Each year 1,600 caps are needed to close the ends of pneumatic gripper cylinders at up to 8 bar, and to stop the piston when the gripper opens. Measured inwards from the face that bears on a 42 mm retaining ring, the seat is 42 mm across for 1 mm, then narrows at 30° to 41.2 mm; air comes in from the side beyond 5.2 mm, and the piston must come to rest with its face 8.7 mm in. A 38.5 × 1.5 mm O-ring seals the cap, which also has to keep hold of a rubber disc, 26 × 15.4 × 2 mm, against a piston that carries a screw head 10 mm across standing 3.5 mm out of its face.

Air pushes outwards with 0.8 × 1,333 = 1,066 N, which the retaining ring takes. Inwards, a cone behind the 41.94 mm rim rests on the seat's own taper, so the cylinder needs no second ring or shoulder.

The cap is turned from 6061-T6 and anodised, as its outer face shows. The sealing diameter ends at 5 mm, just short of the air inlet. Its groove, 38.8 mm at the root, squeezes the O-ring by 20%.

A 30 mm nose reaches 6.7 mm in and backs the disc, while air flows round it. The disc snaps over a spigot that widens from 15.4 to 16.6 mm and so can't fall off. The spigot is 1.2 mm high, which leaves 0.8 mm of rubber to be squeezed before metal meets metal. A pocket 12 mm across and 4 mm deep clears the screw head even then. The outer face has a shallow 24 mm dish.

The model, in CadQuery:

```python
"""Cylinder cap. Origin: the outer face, against the retaining ring; the nose points to +Z."""

import math
import cadquery as cq

BREAK = 0.4  # broken edges and lead-ins
SEAL_LEAD = math.tan(math.radians(30))  # slope of a lead-in that a seal passes
SLIP = 0.06  # off the diameter of what is pushed into a seat
COAT = 0.025  # what the body's hard anodising takes off a bore or slot; its fits leave room for that
CORD_DEPTH = 1.2
CORD_GROOVE = 2
CAP_BORE = 42
CAP_SEAT_D, CAP_SEAT_X = 41.2, 83.2  # the seat starts to narrow here; each X is measured outwards from the gripper's middle
RING_X = 84.2
PISTON_X = 64.5  # face toward the rod, open
PISTON_H = 11
DAMPER_BORE = 15.4
DAMPER_T = 2
NOSE_D = 30
CAP_T, CAP_RING_Z = 5, 2.2
CAP_RIM = RING_X - CAP_SEAT_X + (COAT + SLIP) / 2 / SEAL_LEAD  # the cone behind the rim lies on the seat's lead-in
CAP_CONE = (CAP_BORE - CAP_SEAT_D) / 2 / SEAL_LEAD
CAP_NOSE = RING_X - CAP_T - (PISTON_X + PISTON_H + DAMPER_T)  # its nose ends the opening stroke
CAP_SPIGOT, CAP_POCKET_D, CAP_POCKET, CAP_DISH_D, CAP_DISH = 1.2, 12, 4, 24, 1.5
BARB_D, BARB_LAND = 16.6, 0.35  # the spigot widens toward its tip, and so keeps the damping disc


def half_section(outline):
    """The sketch to revolve about Z, from corners given as (diameter, z)."""
    return cq.Workplane("XZ").polyline([(d / 2, z) for d, z in outline]).close()


rim, d, nose = CAP_BORE - SLIP, CAP_SEAT_D - SLIP, CAP_T + CAP_NOSE
tip = nose + CAP_SPIGOT

cap = (
    half_section([(0, 0), (rim, 0), (rim, CAP_RIM), (d, CAP_RIM + CAP_CONE), (d, CAP_T), (0, CAP_T)])
    .revolve(360, (0, 0, 0), (0, 1, 0))
    .faces("<Z or >Z").edges().chamfer(BREAK / 2)
    .faces(">Z").workplane().circle(NOSE_D / 2).extrude(CAP_NOSE)
    .faces(">Z").edges().chamfer(BREAK)
)

spigot = (
    half_section([(0, nose), (DAMPER_BORE, nose), (BARB_D, tip - BARB_LAND), (BARB_D, tip), (0, tip)])
    .revolve(360, (0, 0, 0), (0, 1, 0))
    .faces(">Z").edges().chamfer(BREAK / 2)
)

groove = (
    cq.Workplane("XY", origin=(0, 0, CAP_RING_Z))
    .circle(d / 2)
    .circle(CAP_SEAT_D / 2 - CORD_DEPTH)
    .extrude(CORD_GROOVE)
)

result = (
    cap.union(spigot)
    .cut(groove)
    # room for the piston screw's head
    .faces(">Z").workplane().circle(CAP_POCKET_D / 2).cutBlind(-CAP_POCKET)
    .faces("<Z").workplane().circle(CAP_DISH_D / 2).cutBlind(-CAP_DISH)
    .faces("<Z").edges(cq.selectors.RadiusNthSelector(0)).chamfer(BREAK)
)
```
